Under the aircraft run two thin-walled aluminium rails, 10 mm in diameter. This clip hangs things from them: four carry the camera gimbal and four the battery tray.

Measured from the rail's axis, the load hangs on an M3 screw that comes up from below, 9.5 mm outboard. Its plate or spacer bears against the clip 20 mm down. The screw reaches up to 8.8 mm into the clip. The frame's underside is 17 mm above the axis.

The crew must be able to loosen a clip from the outboard side, slide it along the rail to trim the aircraft, and fix it again, many times over. In a hard landing one clip takes about 30 N downward. That makes 1,200 a year.

The clip has to open and close often, so it is a split ring with a pinch screw. The ring is 15 mm across, with a bore that fits the 10 mm rail and 2.5 mm of wall. Two jaws stand above it with a 1.5 mm slit between them. An M2.5 screw crosses them 9 mm over the axis, its head outboard, and a 2 mm deep hexagon on the inboard side keeps the nut from turning. The jaws end at 13.5 mm, 3.5 mm under the frame.

A leg 8 mm square runs down to the foot. It leaves 2 mm of wall round a 4 mm hole for a threaded insert, since a thread cut in nylon would wear. The hole is 9.5 mm deep for 8.8 mm of screw. Beside the rail, where 30 N also bends it, I estimate 4 MPa.

It is printed in PA12, lying flat, so the jaws bend along the layers rather than across them.

The model, in CadQuery:

```python
"""Rail clip, lying flat: the rail's axis is the z axis, +y is up and +x is outboard."""

import math

import cadquery as cq

M25_HOLE = 2.7
INSERT_D = 4
PRINT_PLAY = 0.2
SMALL_NUT_POCKET = (5.3, 2)
RAIL_D = 10
RAIL_CLIP_D, RAIL_CLIP_T, RAIL_CLIP_OUT, RAIL_CLIP_FOOT, RAIL_CLIP_DEPTH = 15, 8, 9.5, 20, 9.5
RAIL_PINCH_AT, RAIL_PINCH_W, RAIL_PINCH_TOP, RAIL_PINCH_SLIT = 9, 8, 13.5, 1.5  # slackened to slide the battery until the aircraft balances

inner, outer = RAIL_CLIP_OUT - RAIL_CLIP_T / 2, RAIL_CLIP_OUT + RAIL_CLIP_T / 2
base = cq.Workplane("XY", origin=(0, 0, -RAIL_CLIP_T / 2))

ring = base.circle(RAIL_CLIP_D / 2).extrude(RAIL_CLIP_T)
foot = (
    base.polyline([(0, 0), (0, -RAIL_CLIP_D / 2 + 1), (inner, -RAIL_CLIP_FOOT + 4), (inner, -RAIL_CLIP_FOOT), (outer, -RAIL_CLIP_FOOT),
                   (outer, -RAIL_D / 2), (RAIL_D / 2, RAIL_D / 2)])
    .close()
    .extrude(RAIL_CLIP_T)
)
pinch = (
    cq.Workplane("XY")
    .box(RAIL_PINCH_W + SMALL_NUT_POCKET[1], RAIL_PINCH_TOP, RAIL_CLIP_T, centered=(True, False, True))
    .edges("|Z")
    .fillet(1)
    .translate((-SMALL_NUT_POCKET[1] / 2, 0, 0))
)
bore = base.circle(RAIL_D / 2).extrude(RAIL_CLIP_T)
slit = cq.Workplane("XY").box(RAIL_PINCH_SLIT, RAIL_PINCH_TOP, RAIL_CLIP_T, centered=(True, False, True))

screw = (
    cq.Workplane("YZ", origin=(-RAIL_CLIP_D / 2, RAIL_PINCH_AT, 0))
    .circle((M25_HOLE + PRINT_PLAY) / 2)
    .extrude(RAIL_CLIP_D)
)
nut = (
    cq.Workplane("YZ", origin=(-RAIL_PINCH_W / 2, RAIL_PINCH_AT, 0))
    .polygon(6, SMALL_NUT_POCKET[0] / math.cos(math.pi / 6))
    .extrude(-RAIL_PINCH_W)
)
foot_hole = (
    cq.Workplane("XZ", origin=(RAIL_CLIP_OUT, -RAIL_CLIP_FOOT, 0))
    .circle(INSERT_D / 2)
    .extrude(-RAIL_CLIP_DEPTH)
)

result = ring.union(foot).union(pinch).cut(bore).cut(slit).cut(screw).cut(nut).cut(foot_hole)
```
